Design the barrel of the 20x objective for a wafer microscope. All heights are from its shoulder, which seats in a turret: thread M32 x 0.75, 6 mm deep, in a spot face of 34.3 mm.

A lens cell drops in from above. Its rim, 27.78 mm across, lies between 4 mm below and 1 mm above the shoulder, on a spacer ring 2 mm thick, 27.7 mm outside and 25.4 mm inside. A lock ring, M28.5 x 0.5 and 3.5 mm high, holds it. The cell's body is 17 mm thick as far as 33 mm down, then tapers to 12.6 mm at its end, 40.5 mm down. It must sit within 0.02 mm of the thread's axis.

For darkfield, a ring of light passes round the cell. Its middle starts 1 mm above the shoulder at 20 mm diameter and spreads outward by 4°. The barrel must turn it to the focus, 45 mm down.

The wafer can rise to 42.7 mm. The neighbouring seats lie 45 mm away and may hold objectives 36 mm thick. We need 200 a year.

The barrel has two jobs: to hold the lens cell true to the thread, and to act as a mirror for the darkfield light.

It is turned from brass C360, which takes fine threads and a polish well. Threads, shoulder and cell seat are cut in one chucking and so share an axis. The seat is 27.8 mm, 0.02 mm over the cell's rim, which lets the cell shift by only 0.01 mm.

Below the seat the bore is 26.5 mm, so light can pass round the cell. The ring's middle meets a polished cone 36.5 mm down, at a radius of 12.6 mm. From there the focus lies 56° off the axis. The light arrives at 4° outward, so the cone leans by (56 - 4) / 2 = 26°.

The tip is 41.5 mm down. It guards the cell by 1 mm and still clears the highest wafer by 1.2 mm. A 20 mm opening lets the light out. Outside, the barrel is at most 36 mm thick and chrome plated for wiping.

The part in build123d (millimetres):

```python
"""Objective 20x."""

from math import atan, radians, tan
from typing import NamedTuple
from build123d import *

HERE, FLIP = Location(), Rot(180, 0, 0)
CUT = Mode.SUBTRACT


def lift(z):
    return Pos(0, 0, z)


OBJECTIVE_THREAD = (32, 0.75)
CUBE_BORE = 23
PARFOCAL, BARREL_BORE = 45, 26.5
CELL_D = 17
CELL_SEAT_D = 27.8
CELL_RIM = (-4, 1)
PARFOCAL_RING = 2
BARREL_TOP = 4.5
LOCK_THREAD = (28.5, 0.5)
RING_LIGHT, RING_SPREAD, RING_LENS = (CELL_D, CUBE_BORE), 4, (CELL_RIM[1], 4)  # darkfield: the ring's diameters, degrees that its lens turns it outward, ends of that lens


class Lens(NamedTuple):
    """A cemented group; its seat's z points to the end of the cell that it goes in by."""

    name: str
    d: float
    focal: float
    edge: float
    crown: float
    seat: Location


class Optics(NamedTuple):
    length: float
    band: float
    lenses: list


OPTICS = {
    "50x": Optics(31, 10, [Lens("Rear lens", 8, -3.333, 3, -1, lift(-9) * FLIP), Lens("Middle lens", 16, 17.5, 4.5, 1.5, lift(-17) * FLIP), Lens("Front lens", 17, 14, 4.5, 1.5, lift(-24) * FLIP)]),
    "5x": Optics(30, 14, [Lens("Rear lens", 14, 19.85, 3, 1, lift(-3)), Lens("Middle lens", 8, -6.7, 3, -1, lift(-12) * FLIP), Lens("Front lens", 12, 14.84, 2.5, 1.5, lift(-23) * FLIP)]),
    "20x": Optics(41.5, 16, [Lens("Rear lens", 15, -39.23, 4, -1, lift(-1.5)), Lens("Middle lens", 14, 15.5, 3, 2, lift(-28.5)), Lens("Front lens", 11, 32.88, 2.5, 0.5, lift(-37.5) * FLIP)]),
}


def outline(*corners):
    """A polygon through (u, v); a third number rounds that corner."""
    with BuildSketch() as sketch:
        with BuildLine():
            Polyline(*[corner[:2] for corner in corners], close=True)
        make_face()
        for corner in corners:
            if len(corner) == 3:
                fillet(sketch.vertices().sort_by_distance((*corner[:2], 0))[0], corner[2])
    return sketch.sketch


def turned(*profile, mode=Mode.ADD, at=HERE):
    """Revolves a profile of (diameter, z) about z."""
    section = outline(*[(corner[0] / 2, *corner[1:]) for corner in profile])
    revolve(at * Plane.XZ.location * section, Axis(at.position, Plane(at).z_dir), mode=mode)


def relief(d, pitch, shoulder, way):
    """The groove in which an outside thread ends at a shoulder; way: along z toward its tip."""
    end = shoulder + way * round(1.6 * pitch, 1)
    turned((round(d - 1.4 * pitch, 1), shoulder), (d, shoulder), (d, end), (round(d - 1.4 * pitch, 1), end), mode=CUT)


def objective_barrel(power):
    """M32 x 0.75. The middle of the darkfield ring meets the polished cone 5 over the tip, and goes on to the focus."""
    length, band, _ = OPTICS[power]
    z, lip = 5 - length, 2 - length
    r = sum(RING_LIGHT) / 4 + (RING_LENS[0] - z) * tan(radians(RING_SPREAD))
    slope = tan((atan(r / (PARFOCAL + z)) - radians(RING_SPREAD)) / 2)
    cone = [(round(2 * (r - (z - lip) * slope), 1), lip), (BARREL_BORE, round(z + (BARREL_BORE / 2 - r) / slope, 1))]
    outside = [(31, BARREL_TOP), (32, 4), (32, 0), (34, 0), (34, -band), (33, -band), (33, -band - 1), (36, -band - 1), (36, 8 - length), (31, 3.5 - length), (22, -length)]
    floor, nut, run_out = CELL_RIM[0] - PARFOCAL_RING, LOCK_THREAD[0], CELL_RIM[1] - 1.5
    seat = [(BARREL_BORE, floor), (CELL_SEAT_D, floor), (CELL_SEAT_D, run_out - 0.5), (nut, run_out), (nut, BARREL_TOP)]
    turned(*outside, (20, -length), *cone, *seat)
    relief(*OBJECTIVE_THREAD, 0, 1)


with BuildPart() as barrel:
    objective_barrel("20x")

result = barrel.part
```
